The piece that shuts a 38.1 mm port in a high-vacuum valve. A carriage rolls it under the port and then lifts it by 1.55 mm against the seat. Datum: the axis of its hinge pin.

- Seat: a flat, lapped ring, 38.1 to 45.5 mm across, 7.05 mm above the pin's axis when shut.
- Seal: FKM O-ring, 39 x 2.5 mm. It must be squeezed 20 to 30%, and stay in place as the valve opens.
- Hinge pin: 3.96 mm. The carriage fills the middle of it to 6.8 mm each side; other links start at 10.5 mm.
- The piece should square itself to the seat.
- When open, the port's edge is 25 mm from the hinge axis and must stay uncovered.
- Load: 650 N on the ring.
- No trapped air, no grease; 1e-11 mbar; bakes at 200 °C.

A disc of 48 mm covers the seat and stays 1 mm clear of the open port. It is turned from 304L, and its two hinge lugs are milled from the same piece, so no weld can warp the sealing side.

The face stops 0.05 mm below the seat and the groove is 1.75 mm deep. That leaves 1.8 mm for a 2.5 mm cord, a squeeze of 28% as drawn and near 21% under load. The groove is a dovetail, 2.2 mm wide at the mouth and 3.9 mm at the floor, which grips the ring as it peels off. A notch through both lips vents the corners. It ends 0.35 mm above the floor, where the ring seals.

The lugs stand between 6.9 and 10.4 mm from the middle, and let the disc rock until the seat squares it. At 3.5 mm thick, with the groove discounted, 650 N bends it to about 53 MPa.

The part in CadQuery (millimetres):

```python
"""Gate. It rocks on the hinge pin, so the seat squares it when closed, and the carriage's arms when open.
A dovetail holds its ring; a notch through both lips, short of the floor, vents the corners."""

import cadquery as cq

PLAY = 0.04
PIN_D = 4
GATE_D = 48
GATE_T = 3.5
HINGE_DROP, BOSS_IN, BOSS_OUT, BOSS_R = 3.5, 6.9, 10.4, 4
SEAL_D = 42
DOVE_MOUTH, DOVE_DEPTH, DOVE_UNDERCUT, DOVE_LIP, DOVE_FOOT, DOVE_VENT = 2.2, 1.75, 0.85, 0.25, 0.5, (1.5, 1.4)
BEAR = PLAY / 2  # the seating thrust presses each pin to one side of its hole, so the holes that carry it lie so much further out


def turned(*corners):
    """A solid of revolution about z, from (diameter, z) corners."""
    return (
        cq.Workplane("XZ")
        .polyline([(d / 2, z) for d, z in corners])
        .close()
        .revolve(360, (0, 0), (0, 1))
    )


DOVE_VENT_R = SEAL_D / 2 - DOVE_MOUTH / 2 - DOVE_UNDERCUT

face = HINGE_DROP + GATE_T
width, floor = DOVE_MOUTH + 2 * DOVE_UNDERCUT, face - DOVE_DEPTH
flank = [(DOVE_MOUTH, face), (DOVE_MOUTH, face - DOVE_LIP), (width, floor + DOVE_FOOT), (width, floor)]

plate = cq.Workplane("XY", origin=(0, 0, HINGE_DROP)).circle(GATE_D / 2).extrude(GATE_T)
bosses = (
    cq.Workplane("XY", origin=(0, 0, HINGE_DROP))
    .rarray(1, BOSS_IN + BOSS_OUT, 1, 2)
    .rect(2 * BOSS_R, BOSS_OUT - BOSS_IN)
    .extrude(-(HINGE_DROP + BOSS_R))
)
groove = turned(*[(SEAL_D + w, z) for w, z in flank], *[(SEAL_D - w, z) for w, z in flank[::-1]])
vent = (
    cq.Workplane("XY", origin=(0, GATE_D / 2, face))
    .slot2D(2 * (GATE_D / 2 - DOVE_VENT_R) + DOVE_VENT[0], DOVE_VENT[0], 90)
    .extrude(-DOVE_VENT[1])
)
pin_hole = cq.Workplane("XZ").center(0, -BEAR).circle(PIN_D / 2).extrude(GATE_D / 2, both=True)

result = plate.union(bosses).cut(groove).cut(vent).cut(pin_hole)
```
